In a pilot-operated hydraulic valve, a 3 mm ball under a spring of up to 72 N must hold back about 230 bar. This part is the ball's seat. It also joins the valve's floating sleeve to its housing.

Take the sleeve's end face as datum. Below it the sleeve has an M12 × 0.75 thread, topped by a 12.4 mm seal bore 2.2 mm deep for a 9.5 × 1.5 mm O-ring. A spool rests 11.65 mm down and must be stopped after rising 4 mm. Its 6.5 mm spring ends 0.95 mm down. Above the datum, the part is trapped in a 19 mm bore between a ledge (16.2 mm inside) and a cap rim (15 mm inside), 3.15 mm apart; it needs 0.15 mm of end play and 0.3 mm of side float. The ball's holder has a 4.95 mm stem, from 0.9 to 7.1 mm above the ball's centre, to be guided. Round it the spring's adjuster comes down to 4.7 mm above the datum, with an 8.4 mm bore that this part must clear. The sleeve pushes up with 8.4 kN, and 0.45 L/min of pilot oil must drain down outside the sleeve. We build 5,000 a year.

The hole size follows from the spring: 72 N over 23 MPa is 3.1 mm², a 2 mm bore. Its edge must stay sharp under the ball, so the part is 16MnCr5, turned, case hardened and lapped, with the joining thread left soft.

A honed 5 mm guide rises 8.4 mm above the datum and holds the stem over 5.5 mm, so the ball lands square. It is 7.4 mm outside, which leaves 0.5 mm all round in the adjuster, more than the side float. Two 1.5 mm cross holes let the oil out ahead of the stem. They lead into two 3 mm notches in the flange, which also take a peg key for tightening.

The flange is 18.4 mm across and 3 mm thick, which gives the side float and the 0.15 mm of end play. The neck reaches 7.65 mm down, where it stops the spool after 4 mm. Inside it a 6.8 mm pocket, 6.7 mm deep, takes the spring.

The O-ring sits in an undercut of 10 mm root, with a 0.5 mm fillet under the flange.

The part in CadQuery (millimetres):

```python
"""Pilot seat."""

import cadquery as cq

EDGE = 0.2
ROOT_RADIUS = 0.5
INSERTED = 47
SEAT_THREAD = 12
INNER_GLAND = 1.2
GLAND_W = 2.2
SPOOL_TRAVEL = 4
FLOAT = 0.15  # end play of sleeve and pilot seat, which pressure holds against the cap
LEDGE = 2
SEAT_Z = LEDGE + FLOAT
SLEEVE_L = INSERTED + SEAT_Z
SPOOL_LEDGE = 36
SEAT_SEAL_BORE = 12.4
SPOOL_SETBACK = 5
SPOOL_LAND = SPOOL_LEDGE - SPOOL_SETBACK
SPOOL_L = SPOOL_LAND + 1.5
POCKET_D = 6.8
SEAT_FLANGE_D, SEAT_FLANGE_T = 18.4, 3
SEAT_NECK_L = SLEEVE_L - SPOOL_SETBACK - SPOOL_L - SPOOL_TRAVEL
SEAT_POCKET_L, SEAT_FLOOR, PILOT_D = 6.7, 0.6, 2
GUIDE_D, GUIDE_OUTER, GUIDE_TOP, GUIDE_RADIUS, GUIDE_CHAMFER = 5, 7.4, 8.4, 0.4, 0.3
DRAIN_W, DRAIN_R = 3, 8.7  # two notches, for the drain oil and a peg key
OUTFLOW_D, OUTFLOW_Z = 1.5, SEAT_FLANGE_T / 2  # from the ball to the notches, ahead of the holder's guided length
UNDERCUT_D = SEAT_SEAL_BORE - 2 * INNER_GLAND
SEAT_OUTSIDE = [(SEAT_THREAD - 1, -SEAT_NECK_L), (SEAT_THREAD, 0.5 - SEAT_NECK_L),
                (SEAT_THREAD, -GLAND_W - 0.4), (UNDERCUT_D, -GLAND_W), (UNDERCUT_D, 0),
                (SEAT_FLANGE_D - 2 * EDGE, 0), (SEAT_FLANGE_D, EDGE)]
SEAT_TOP = [(SEAT_FLANGE_D, SEAT_FLANGE_T - EDGE), (SEAT_FLANGE_D - 2 * EDGE, SEAT_FLANGE_T), (GUIDE_OUTER, SEAT_FLANGE_T),
            (GUIDE_OUTER, GUIDE_TOP - GUIDE_CHAMFER), (GUIDE_OUTER - 2 * GUIDE_CHAMFER, GUIDE_TOP)]
SEAT_GUIDE = [(PILOT_D, SEAT_FLOOR), (GUIDE_D, SEAT_FLOOR), (GUIDE_D, GUIDE_TOP - GUIDE_CHAMFER), (GUIDE_D + 2 * GUIDE_CHAMFER, GUIDE_TOP)]


def corner(d, z):
    return cq.selectors.NearestToPointSelector((d / 2, z, 0))


corners = [(PILOT_D, -SEAT_NECK_L), *SEAT_OUTSIDE, *SEAT_TOP, *SEAT_GUIDE[::-1]]
points = [(d / 2, z) for d, z in corners]
section = (
    cq.Sketch()
    .polygon(points + points[:1])
    .vertices(corner(UNDERCUT_D, 0)).fillet(ROOT_RADIUS).reset()
    .vertices(corner(GUIDE_D, SEAT_FLOOR)).fillet(GUIDE_RADIUS).reset()
    .vertices(corner(GUIDE_OUTER, SEAT_FLANGE_T)).fillet(GUIDE_RADIUS).reset()
)

pocket = cq.Workplane("XY", origin=(0, 0, -SEAT_NECK_L)).circle(POCKET_D / 2).extrude(SEAT_POCKET_L)
notches = (
    cq.Workplane("XY")
    .pushPoints([(DRAIN_R + DRAIN_W / 2, 0), (-DRAIN_R - DRAIN_W / 2, 0)])
    .slot2D(2 * DRAIN_W, DRAIN_W)
    .extrude(SEAT_FLANGE_T)
)
outflow = (
    cq.Workplane("YZ", origin=(0, 0, OUTFLOW_Z))
    .circle(OUTFLOW_D / 2)
    .extrude(SEAT_FLANGE_D, both=True)
)

result = (
    cq.Workplane("XZ")
    .placeSketch(section)
    .revolve(360, (0, 0, 0), (0, 1, 0))
    .cut(pocket)
    .cut(notches)
    .cut(outflow)
)
```
